Encloses the drive, pump, valves and 24 V electronics of a bench plate washer. Datum: x from the base's middle, y from its front, z from the bench.

- Stands on the deck at z 76, within x ±194, y 135 to 425, z 320.
- M4 screws: down at (165, 143.5); forwards at (110, z 84) and (-160, z 84), into faces at y 410.6 and 409.6.
- Clear the lift: x 50 to 154, y 164 to 300, z 240; and valves to x 177, y 405, z 226.
- Through the front pass an arm 58 wide, x 102, z 119 to 188, and hoses below it, x 68 to 131. A carrier link passes from x -180 to 60, below z 98. Under it the chassis plate, x ±185, z 76 to 80, comes out to y 139 from x -185 to 61.
- Touchscreen 127 x 100 x 8.5, frame 146 x 116 x 1.5, readable when standing; frame studs M3 at ±68.5, ±35.
- Rear fittings, already mounted: hoses at x 164, z 100 to 208, and (33, 94), on hexagons 16 across flats that reach y 410; sockets at z 89, x 3 to -57, -100, -122, with flanges 10, 12 and 14 across.
- Flame class V-0; ethanol wiping. 500 a year.

Fittings already stand at the rear when this part goes on, so every opening in the front and rear walls, except the screw holes, runs out at the foot. The cover then lowers straight over them. The opening for the sockets at x -100 and -122 ends at z 97, 1 mm above the larger socket's flange. At z 96, where the opening for the smaller sockets ends, it would be level with the top of that flange, and the cover could hang on it. The openings widen by a degree a side towards the foot.

One injection moulding in PC-ABS V0 replaces a folded box with many joints. The wall is 3.5 mm. The front leans 3 degrees and the rear 1 degree, which serves as draft, and outer edges are rounded to about 4.5 mm.

Only the lift and valves need height, so a tower covers them and a low hood covers the rest. The tower's top slopes 14 degrees towards a standing user. Its recess is 1.5 mm deep, so the screen frame lies flush. The inside follows recess and stylus groove, keeping the wall even. The arm's window is 80 mm wide for the hoses, narrowing to 64 mm at the top. A small tab at the front takes the upright screw.

CAD program (build123d, mm):

```python
"""Cover."""

import math
from functools import cache
from build123d import *

DOWN = (0, 0, -1)
RIGHT = (1, 0, 0)
FRONT = (0, -1, 0)
BACK = (0, 1, 0)
CUT, BOTH = Mode.SUBTRACT, (-1, 1)
COARSE = {2: 0.4, 2.5: 0.45, 3: 0.5, 4: 0.7, 5: 0.8}


class Holes:
    """Like holes: their mouths, the way in, and whether they are drilled, flat-bottomed, reamed or tapped."""
    def __init__(self, places, way, d, depth, kind="drill", fine=0, sink=0):
        self.places, self.way, self.d, self.depth = places, way, d, depth
        self.kind, self.fine, self.sink = kind, fine, sink

    @property
    def pitch(self):
        return self.fine or COARSE[self.d]

    @property
    def pilot(self):
        """Diameter and depth of the drill that goes first."""
        if self.kind == "tap":
            return self.d - self.pitch, self.depth + 2 * self.pitch
        return (round(self.d - 0.2, 1), self.depth + 0.6) if self.kind == "ream" else (self.d, self.depth)


def at(frame, *point):
    return tuple(round(v, 4) for v in (frame * Pos(*point)).position)


def slope(degrees):
    return math.tan(math.radians(degrees))


WIDTH = 388
DEPTH = 416
DECK = 76
TOWER_X = 102
WALL, EDGE_R, COVE_R, FRONT_Y, REAR_Y, HOOD_REAR_Y = 3.5, 4.5, 5, 150, 414.5, 413.5
FRONT_DRAFT, REAR_DRAFT, SCREEN_TILT = 3, 1, 14
RIDGE, TOWER_REAR_Z, UNDER = (317, 288.4), 233, DECK - 10
HOOD_ARCS = [(150.5, UNDER), (157, 125), (168, 172), (275, 186), (383, 175), (403, 141), (HOOD_REAR_Y - 26 * slope(REAR_DRAFT), DECK + 26)]
HOOD_SIDE = [(-192.7, UNDER), (-189.3, 125), (-180, 190)]
TOWER_SIDES = {140: [(90.7, UNDER), (86, 170), (71, 292)], 425: [(90.7, UNDER), (89.1, 170), (85.5, 292)]}
SCREEN = Pos(TOWER_X, *RIDGE) * Rot(X=SCREEN_TILT) * Pos(0, -72.5, 0)
BEZEL = (146, 116)
BEZEL_T = 1.5
DISPLAY = (127, 100, 8.5)
BEZEL_STUDS = [(i * 68.5, j * 35) for i in BOTH for j in BOTH]
GROOVE_Y, GROOVE_R, GROOVE_DEPTH, GROOVE_END = -81, 9, 1.8, -52
CARRIER_GAP, ARM_WINDOW, ARM_NOTCH = (-186, 100), (80, 175), (64, 196)
VALVE_X = 164
VALVE_Z = [100 + 36 * i for i in range(4)]
WASTE_X = 33
WASTE_Z = 94
SOCKET_Z = 89
SOCKETS, PUMP_SOCKET, USB_SOCKET = [(3 - 12 * i, SOCKET_Z) for i in range(6)], (-100, SOCKET_Z), (-122, SOCKET_Z)
TOWER_SCREW, HOOD_SCREW, TAB_SCREW = (110, 84), (-160, 84), (165, 143.5)
ANGLE = 20


def seats(places, way, frame=Pos()):
    """Locations whose -z points the way that a drill or a screw goes in."""
    return [frame * Plane(p, x_dir=BACK if way[0] else RIGHT, z_dir=-Vector(way)).location for p in places]


def drill(*groups):
    for g in groups:
        with Locations(*seats(g.places, g.way)):
            for d, depth in {(g.d, g.depth), g.pilot}:
                Cylinder(d / 2, depth, align=(Align.CENTER, Align.CENTER, Align.MAX), mode=CUT)
            if g.sink:
                Cone(g.d / 2, g.sink / 2, (g.sink - g.d) / 2, align=(Align.CENTER, Align.CENTER, Align.MAX), mode=CUT)


def arch(plane, x, width, top, r, foot=UNDER - 5):
    """An opening with round shoulders that widens by a degree a side towards its open foot."""
    flare = (top - foot) * slope(1)
    with BuildSketch(plane) as outline:
        Polygon((x - width / 2 - flare, foot), (x + width / 2 + flare, foot), (x + width / 2, top), (x - width / 2, top), align=None)
        fillet(outline.vertices().group_by(Axis.Y)[-1], r)
    return outline.sketch


def across(y):
    """The plane at that y, with x to the right and z up; it faces the front."""
    return Plane.XZ.offset(-y)


def barrel(side, y, inset):
    """A front view between two mirrored arcs, about the tower's middle."""
    right, left = ([(TOWER_X + s * (x - inset), z) for x, z in side] for s in (1, -1))
    with BuildSketch(across(y)) as view:
        with BuildLine():
            ThreePointArc(*right)
            ThreePointArc(*left)
            Line(right[0], left[0])
            Line(right[2], left[2])
        make_face()
    return view.sketch


def tower_front(z):
    return FRONT_Y + (z - DECK) * slope(FRONT_DRAFT), z


def tower_rear(z, proud=0):
    return REAR_Y + proud - (z - DECK) * slope(REAR_DRAFT), z


def round_sides(body, r):
    """Rounds the edges along which a body's top, front and rear meet its curved sides."""
    low = body.part.bounding_box().min.Z
    sides = [f for f in body.faces() if abs(f.normal_at().X) > 0.9 and f.geom_type != GeomType.PLANE]
    fillet([e for f in sides for e in f.edges() if e.bounding_box().max.Z > low + 1], r)


def hood_body(inset):
    with BuildPart() as hood:
        with BuildSketch(Plane.YZ) as side:
            with BuildLine():
                for i in (0, 2, 4):
                    ThreePointArc(*HOOD_ARCS[i:i + 3])
                Polyline(HOOD_ARCS[-1], (HOOD_REAR_Y + (DECK - UNDER) * slope(REAR_DRAFT), UNDER), HOOD_ARCS[0])
            make_face()
            fillet(side.vertices().group_by(Axis.Y)[1], 30)
            if inset:
                offset(amount=-inset)
            fillet(side.vertices().sort_by(Axis.Y)[-2:], EDGE_R + 1 - inset)
        extrude(amount=WIDTH / 2 + 10, both=True)
        with BuildSketch(Plane.XZ):
            with BuildLine():
                arc = ThreePointArc(*[(x + inset, z) for x, z in HOOD_SIDE])
                Polyline(arc @ 1, (TOWER_X / 2, HOOD_SIDE[2][1]), (TOWER_X / 2, UNDER), arc @ 0)
            make_face()
        extrude(amount=-DEPTH - 10, mode=Mode.INTERSECT)
        round_sides(hood, EDGE_R - inset)
    return hood.part


def tower_body(inset):
    brow = (RIDGE[1] - (RIDGE[0] - tower_front(0)[0]) * slope(SCREEN_TILT)) / (1 - slope(FRONT_DRAFT) * slope(SCREEN_TILT))
    with BuildPart() as tower:
        with BuildSketch(Plane.YZ) as side:
            Polygon(tower_front(UNDER), tower_rear(UNDER), tower_rear(TOWER_REAR_Z), RIDGE, tower_front(brow), align=None)
            fillet(side.vertices().sort_by(Axis.Y)[-3:], EDGE_R + 2)
            if inset:
                offset(amount=-inset)
        extrude(amount=WIDTH / 2 + 10)
        loft([barrel(arc, y, inset) for y, arc in TOWER_SIDES.items()], ruled=True, mode=Mode.INTERSECT)
        round_sides(tower, EDGE_R - inset)
    return tower.part


def rear_plane(proud):
    return Plane((0, tower_rear(0, proud)[0], 0), x_dir=RIGHT, z_dir=(0, -1, -slope(REAR_DRAFT)))


def cover_body(inset):
    """Hood, tower and the raised frames round the hose slots; with an inset, the room inside."""
    with BuildPart() as body:
        add(tower_body(inset))
        add(hood_body(inset))
        crown = body.faces().filter_by(lambda f: f.normal_at().Z > 0.9 and f.center().X < 0).sort_by(SortBy.AREA)[-1]
        fillet(crown.edges().sort_by(Axis.X)[-1], COVE_R + inset)
        for x, width, top, r in ((VALVE_X, 28, 221, 9), (WASTE_X, 22, 110, 6)):
            extrude(arch(rear_plane(3 - inset), x, width - inset, top - inset / 2, r - inset / 2), 5, taper=-35)
        split(bisect_by=Plane.XY.offset(DECK - bool(inset)))
    return body.part


def upright_prism(size, depth):
    """A rounded rectangle on the screen's slope, that far under it, drawn straight up."""
    with BuildSketch(Plane(SCREEN).offset(-depth)) as outline:
        RectangleRounded(*size, 2.5)
    return Solid.extrude(outline.sketch.face(), (0, 0, depth + 3))


def stylus_groove(r):
    with Locations(SCREEN * Pos(GROOVE_END, GROOVE_Y, GROOVE_R - GROOVE_DEPTH) * Rot(Y=90)):
        Cylinder(r, BEZEL[0], align=(Align.CENTER, Align.CENTER, Align.MIN), mode=CUT)
        Sphere(r, mode=CUT)


@cache
def cover_shape():
    """The cover's outside, the room within, and the openings through its wall."""
    with BuildPart() as outside:
        add(cover_body(0))
        add(upright_prism((BEZEL[0] + 0.6, BEZEL[1] + 1.2), BEZEL_T), mode=CUT)
        stylus_groove(GROOVE_R)
        with BuildSketch(Plane.XY.offset(DECK)), Locations((TAB_SCREW[0], TAB_SCREW[1] + 1.5)):  # screw tab
            RectangleRounded(24, 14, 2)
        extrude(amount=WALL - 0.5)
    with BuildPart() as room:
        add(cover_body(WALL))
        with BuildSketch(Plane(SCREEN).offset(1 - WALL)):  # the wall stays even under recess and groove
            RectangleRounded(BEZEL[0] + 7, BEZEL[1] + 7, 6)
        extrude(amount=-BEZEL_T - 1, taper=45, mode=CUT)
        stylus_groove(GROOVE_R + WALL)
    front, rear = across(FRONT_Y - 5), across(REAR_Y + 10)
    first, last = SOCKETS[0][0], SOCKETS[-1][0]
    openings = [extrude(arch(front, (CARRIER_GAP[0] + TOWER_X) / 2, TOWER_X - CARRIER_GAP[0], CARRIER_GAP[1], 1), -25),
                extrude(arch(front, TOWER_X, *ARM_WINDOW, 7), -25), extrude(arch(front, TOWER_X, *ARM_NOTCH, 3), -25),
                extrude(arch(rear, VALVE_X, 14, VALVE_Z[-1] + 9, 6.9), 20), extrude(arch(rear, WASTE_X, 15.5, WASTE_Z + 10, 7.5), 20),
                extrude(arch(rear, (first + last) / 2, first - last + 13, DECK + ANGLE, 4), 20),
                extrude(arch(rear, (PUMP_SOCKET[0] + USB_SOCKET[0]) / 2, PUMP_SOCKET[0] - USB_SOCKET[0] + 18, SOCKET_Z + 8, 4), 20),  # 1 above the USB socket's flange, 14 across
                Pos(Y=-WALL * slope(SCREEN_TILT)) * upright_prism((DISPLAY[0] + 0.8, DISPLAY[1] + 1.6), WALL + 3)]
    return outside.part, room.part, openings


GLASS = SCREEN * Pos(0, 0, -BEZEL_T)
OUTWARD, INWARD = (at(Rot(X=SCREEN_TILT), 0, 0, s) for s in (1, -1))
COVER_HOLES = [Holes([(*TAB_SCREW, DECK + WALL - 0.5)], DOWN, 4.5, WALL),
               Holes([(TOWER_SCREW[0], REAR_Y, TOWER_SCREW[1]), (HOOD_SCREW[0], HOOD_REAR_Y, HOOD_SCREW[1])], FRONT, 4.5, WALL + 1),
               Holes([at(GLASS, *p) for p in BEZEL_STUDS], INWARD, 5, WALL + 0.2)]

outside, room, openings = cover_shape()
with BuildPart() as cover:
    add(outside)
    add([room, *openings], mode=CUT)
    drill(*COVER_HOLES)

result = cover.part
```
